Half of a toggle clamp's base, in front of the clamp's middle plane. Measure lengthways (x) from the centre of the mounting screws and up (z) from the mounting face. A 3.95 mm rivet passes at x = -10.5, z = 23.5 and pushes down with 960 N. A pressed bush of 6.02 mm at x = 1.5, z = 8.5 pulls up with 1,260 N. Bushes hold the inner face 2.25 mm from the middle plane. A lever turns about the lower bush just outside; its inner face is 4.4 mm from the middle plane and its end has a 4.75 mm radius. A link moves in this part's own plane, its lowest eye, of 4 mm radius, at x = 2, z = 23.5. Two M4 screws with 7 mm heads stand at x = ±11, 10.5 mm from the middle plane, and the seat is flat out to 17.5 mm. 40 a year, indoors.

An L of 2 mm sheet does the job: an upright for the two pivots and a foot turned outward for the screws. The upright ends 4.25 mm from the middle plane, 0.15 mm short of the lever.

The bend decides the steel. With a 2 mm inside radius the lever's round end clears the bend by about 0.13 mm, nearly its full side play; at 3 mm it would rub. A radius equal to the thickness is too tight for plain S355, so the sheet is ordered as S355MC. Bearing stress is 1,260 / (6 x 2) = 105 MPa at the bush.

The foot reaches 17.3 mm, inside the flat seat, and the screw heads clear the bend by 0.75 mm. The upright rises to an eye of 4 mm radius at the rivet and drops to a 16.5 mm shoulder, 3 mm below the link's eye. It is laser cut and bent, and its pivot holes are then drilled and reamed in a jig.

The model, in OpenSCAD:

```openscad
// Front base half.

$fn = 96;
eps = 0.01;

CLEARANCE = 4.5;  // M4
PLATE_T = 18;
CLAMP_Y = 92;  // the clamp's middle plane
RISER = [31, 44, 22];
RISER_AT = [81.5, CLAMP_Y];
CLAMP_HOLES = [for (x = [-11, 11]) [x, -10.5]];  // close to the uprights, so the feet bend little
MOUNT_Z = PLATE_T + RISER[2];
PIVOT_A = [71, 66];
PIVOT_B = [83, 51];
SHEET = 2;
SIDE_PLAY = 0.15;
TAIL_GAP = 0.2;
TAIL_OUT = TAIL_GAP / 2 + SHEET;  // half widths, from the middle plane outward
LINK_IN = TAIL_OUT + SIDE_PLAY;
LINK_OUT = LINK_IN + SHEET;
PIN_D = 4;
BUSH_HOLE = 6;
BRACKET_T = 2.5;
BASE_R = 2;
BASE_FOOT = 17.3;
BASE_L = RISER[0];
BASE_EYE = 4;
BASE_SHOULDER = 16.5;
BASE_STEP = 12.5;
BASE_CORNER = 4;
BASE_Z = MOUNT_Z + BRACKET_T;

BASE_PIVOTS = [for (p = [PIVOT_A, PIVOT_B]) [p[0] - RISER_AT[0], p[1] - BASE_Z]];

function arc(centre, radius, from, to) =
    let (steps = ceil($fn * abs(to - from) / 360))
    [for (i = [0:steps]) let (a = from + (to - from) * i / steps)
        centre + radius * [cos(a), sin(a)]];

// The angle on the circle where a line from the point touches it; side 1 or -1.
function tangent(point, centre, radius, side) =
    let (d = point - centre)
    atan2(d[1], d[0]) + side * acos(radius / norm(d));

// The edge view of the bent sheet: foot, bend and upright.
module strip() {
    bend = [-LINK_OUT - BASE_R, SHEET + BASE_R];
    top = BASE_PIVOTS[0][1] + BASE_EYE + 1;
    polygon(concat(
        [[-BASE_FOOT, 0]],
        arc(bend, BASE_R + SHEET, -90, 0),
        [[-LINK_IN, top], [-LINK_OUT, top]],
        arc(bend, BASE_R, 0, -90),
        [[-BASE_FOOT, SHEET]]
    ));
}

// The base half's outline from the front, with the pivot holes.
module base_upright() {
    left = -RISER[0] / 2;
    right = left + BASE_L;
    root = SHEET + BASE_R;
    eye = BASE_PIVOTS[0];
    step = [left + BASE_STEP, BASE_SHOULDER];
    difference() {
        // rounds the inner corner at the step
        offset(r = -BASE_CORNER) offset(delta = BASE_CORNER)
            polygon(concat(
                [[left, root], [left, -1], [right, -1]],
                arc([right - BASE_CORNER, BASE_SHOULDER - BASE_CORNER], BASE_CORNER, 0, 90),
                [step],
                arc(eye, BASE_EYE,
                    tangent(step, eye, BASE_EYE, 1),
                    360 + tangent([left, root], eye, BASE_EYE, -1))
            ));
        translate(BASE_PIVOTS[0]) circle(d = PIN_D);
        translate(BASE_PIVOTS[1]) circle(d = BUSH_HOLE);
    }
}

module base() {
    difference() {
        intersection() {
            rotate([90, 0, 90])
                linear_extrude(BASE_L + 2, center = true) strip();
            rotate([90, 0, 0])
                linear_extrude(BASE_FOOT + 1) base_upright();
        }
        for (p = CLAMP_HOLES)
            translate([p[0], p[1], -eps])
                cylinder(d = CLEARANCE, h = SHEET + 2 * eps);
    }
}

base();
```
